- Last gear of a toy's drive: it turns the wheel axle at about 127 rpm.
- Datum: the face of a collar on the axle, 3.2 across, with distances in mm along the axle from it.
- Seat: knurled steel, 2.4 across, from 0 to 4.8. The gear is pushed on from the far end, over a 2 mm knurl, up to the collar.
- Driving pinion: acetal, 9 teeth, module 0.4, 20°, shifted outward by 0.45 module, 7.2 from the axle. Its teeth are free from 1.3 to 5.6. Ratio 3 to 1.
- A fixed post stands up to 1.2 from the collar, just over 5 from the axle's centre.
- The housing leaves a radius of 6.1.
- Load: 80 mN·m when a child pushes the toy; light grease.
- 300,000 a year.

Three to one on 9 teeth gives 27 teeth, with a 5.4 mm pitch radius. The push then puts 80/5.4 = 14.8 N on the teeth. I make them 3.7 mm wide, most of what the pinion offers, and shift them inward by 0.45 module to keep the 7.2 mm centre distance. The tips reach 5.63 mm, inside the housing.

The teeth have to clear the post, so a hub 1.5 mm long stands between them and the collar. It also lengthens the grip on the knurl. That matters, since 80 mN·m at 1.2 mm radius is 67 N. The bore is 2.34 mm on the 2.4 mm seat, with a lead-in at the collar end. The lead-in's mouth is 2.94 mm across, which leaves a ring only 0.13 mm wide to meet the 3.2 mm collar, so the press must stop by travel, not by force.

Acetal is tough and moulds well at this size. The pinion is acetal too, and acetal rubs and wears poorly on itself when dry, so the teeth depend on the grease. A solid disc would shrink unevenly, so the side toward the collar is recessed to a 1.5 mm web, leaving about 1.1 mm of rim under the teeth.

The part in FreeCAD (millimetres):

```python
"""Output gear."""

from math import acos, cos, pi, radians, sin, tan
import FreeCAD as App
import Part
from FreeCAD import Vector

DRAFT = 1.0
RIB_DRAFT = 0.6
GEAR_SEAT_D = 2.4
KNURL_GRIP = 0.03
OUTPUT_MODULE = 0.4
SHIFT = 0.45
BACKLASH = 0.06
PINION_TEETH = 9
OUTPUT_TEETH = 27
PINION_FORM, WHEEL_FORM = (0.9, 1.3), (1.03, 1.2)  # addendum and dedendum, in modules
GEAR_W = (1.5, 2, 3.7)
OUTPUT_HUB = 1.5
OUTPUT_TIP = OUTPUT_MODULE * (OUTPUT_TEETH / 2 + WHEEL_FORM[0] - SHIFT)


def teeth(count, module):
    """Involute spur teeth, 20 degrees, with round roots, the first on +x. Pinions are shifted outward and wheels inward."""
    shift, (addendum, dedendum) = (SHIFT, PINION_FORM) if count == PINION_TEETH else (-SHIFT, WHEEL_FORM)
    pitch = module * count / 2
    base, root, tip = pitch * cos(radians(20)), pitch - module * (dedendum - shift), pitch + module * (addendum + shift)
    involute = lambda r: tan(acos(min(base / r, 1))) - acos(min(base / r, 1))
    half = lambda r: (pi * module / 2 + 2 * shift * module * tan(radians(20)) - BACKLASH / 2) / (2 * pitch) + involute(pitch) - involute(r)
    at = lambda r, angle: Vector(r * cos(angle), r * sin(angle), 0)
    foot, gap = max(base, root + 0.4 * module), pi / count
    flank = (foot, (foot + tip) / 2, tip)
    edges = []
    for k in range(count):
        middle = 2 * k * gap
        edges += [
            Part.Arc(*[at(r, middle - half(r)) for r in flank]).toShape(),
            Part.LineSegment(at(tip, middle - half(tip)), at(tip, middle + half(tip))).toShape(),
            Part.Arc(*[at(r, middle + half(r)) for r in reversed(flank)]).toShape(),
            Part.Arc(at(foot, middle + half(foot)), at(root, middle + gap), at(foot, middle + 2 * gap - half(foot))).toShape(),
        ]
    return Part.Face(Part.Wire(edges))


def make_output_gear():
    """Along z, which points away from the axle's collar. The teeth start at z = 0; the hub stops on the collar, the brief's datum, at z = -1.5."""
    bore, hub = (GEAR_SEAT_D - 2 * KNURL_GRIP) / 2, GEAR_SEAT_D / 2 + 1.1
    bottom, length = Vector(0, 0, -OUTPUT_HUB), OUTPUT_HUB + GEAR_W[2]
    recess_r, recess_depth = OUTPUT_TIP - 2, GEAR_W[2] - 1.5
    gear = teeth(OUTPUT_TEETH, OUTPUT_MODULE).extrude(Vector(0, 0, GEAR_W[2]))
    gear = gear.cut(Part.makeCone(recess_r, recess_r - recess_depth * tan(radians(DRAFT)), recess_depth))
    gear = gear.fuse(Part.makeCone(hub, hub + length * tan(radians(RIB_DRAFT)), length, bottom)).removeSplitter()
    gear = gear.cut(Part.makeCylinder(bore, length, bottom))
    gear = gear.cut(Part.makeCone(bore + 0.3, bore, 0.3, bottom))
    return gear.removeSplitter()


result = make_output_gear()
Part.show(result)
```
